An emergency stop on the robot's deck must be easy to hit from above, at 550 to 650 mm over the floor. I need the support between the deck and the button's box, five a year.

From the floor, the deck's top face is at 412 mm. It is 3 mm aluminium sheet with one 5.5 mm hole. The box has a socket in its underside, 20.3 mm square and 8 mm deep; above that is a 3 mm floor with a 5.5 mm hole in the middle. From the support's upper end to the top of the button is 75 mm. The leads come down beside the support, 20 mm from its axis.

Reckon with a 200 N blow from above and a 50 N push sideways at the button.

The socket is made for a 20 mm square, so I saw a length of 20 x 20 slotted profile in 6063. At 120 mm the button's top stands 412 + 120 + 75 = 607 mm up, inside the wanted band.

The profile already has a hole down its middle, so each end only needs an M5 thread, 17 mm deep. One screw from below the deck and one inside the box then hold everything, with no bracket in the way of the leads.

The sideways push is the harder load: 50 x 0.195 = 9.8 N m at the deck. The screw sits 10 mm from the profile's edge, so it feels about 980 N, well within an M5. How far the 3 mm deck sheet gives has to be tested. The post is powder-coated black, with the threads masked.

The model, in build123d:

```python
"""Stop post. It stands on z = 0, the deck's top face, 412 mm over the floor; z points up."""

import math
from build123d import *

PITCH = {2: 0.4, 2.5: 0.45, 3: 0.5, 4: 0.7, 5: 0.8, 6: 1.0, 8: 1.25}  # ISO 261, coarse
CLEAR = {2: 2.4, 2.5: 2.9, 3: 3.4, 4: 4.5, 5: 5.5, 6: 6.6, 8: 9.0}  # ISO 273, medium
PROFILE, PROFILE_SLOT, PROFILE_LIP, PROFILE_ROOM, PROFILE_CORE = 20, 6.2, 1.6, 11, 8  # 20 x 20 profile, slot 6
STOP_POST_L = 120
UNDER = (Align.CENTER, Align.CENTER, Align.MAX)


def facing(z, way, spots):
    """Places on a level face; way is +1 where it looks up, -1 where it looks down."""
    return [Location((x, y, z), (0 if way > 0 else 180, 0, 0)) for x, y in spots]


def bore(places, d, depth):
    """Holes that go into the faces at these places."""
    with Locations(*places):
        Cylinder(d / 2, depth, align=UNDER, mode=Mode.SUBTRACT)


def broken(corners):
    """An outline's points; a corner with a third number is chamfered by so much."""
    points = []
    for k, (a, b, *cut) in enumerate(corners):
        for other in (corners[k - 1], corners[(k + 1) % len(corners)]) if cut else ():
            share = cut[0] / math.hypot(other[0] - a, other[1] - b)
            points.append((a + (other[0] - a) * share, b + (other[1] - b) * share))
        points += [] if cut else [(a, b)]
    return points


def outline(corners, plane=Plane.XZ):
    """A sketch of straight lines; on XZ it is the half section of a turned piece."""
    return plane * Face(Wire.make_polygon([(a, b, 0) for a, b in broken(corners)]))


def profile_outline():
    """The 20 x 20 profile's outline, one slot on each side."""
    half, lip, room, floor = PROFILE / 2, PROFILE / 2 - PROFILE_LIP, PROFILE_ROOM / 2, PROFILE_CORE / 2
    web = 1.1  # the diagonal webs' half width, measured along a side
    flank = [(half - 0.6, half), (PROFILE_SLOT / 2, half), (PROFILE_SLOT / 2, lip), (room, lip), (room, room + web), (floor - web, floor)]
    side = flank + [(-x, y) for x, y in flank[::-1]]
    return [(x * c - y * s, x * s + y * c) for c, s in ((1, 0), (0, 1), (-1, 0), (0, -1)) for x, y in side]


PROFILE_PORT = 5 - PITCH[5]
PROFILE_THREAD = 17
length = STOP_POST_L
ends = (1, -1)
across = ()

with BuildPart() as bar:
    extrude(outline(profile_outline(), Plane.XY), length, dir=(0, 0, 1))
    Hole(PROFILE_PORT / 2)
    for way in ends:
        bore(facing(length * (way > 0), way, [(0, 0)]), 5, PROFILE_THREAD)
    if across:
        bore(across, CLEAR[5], PROFILE)

result = bar.part
```
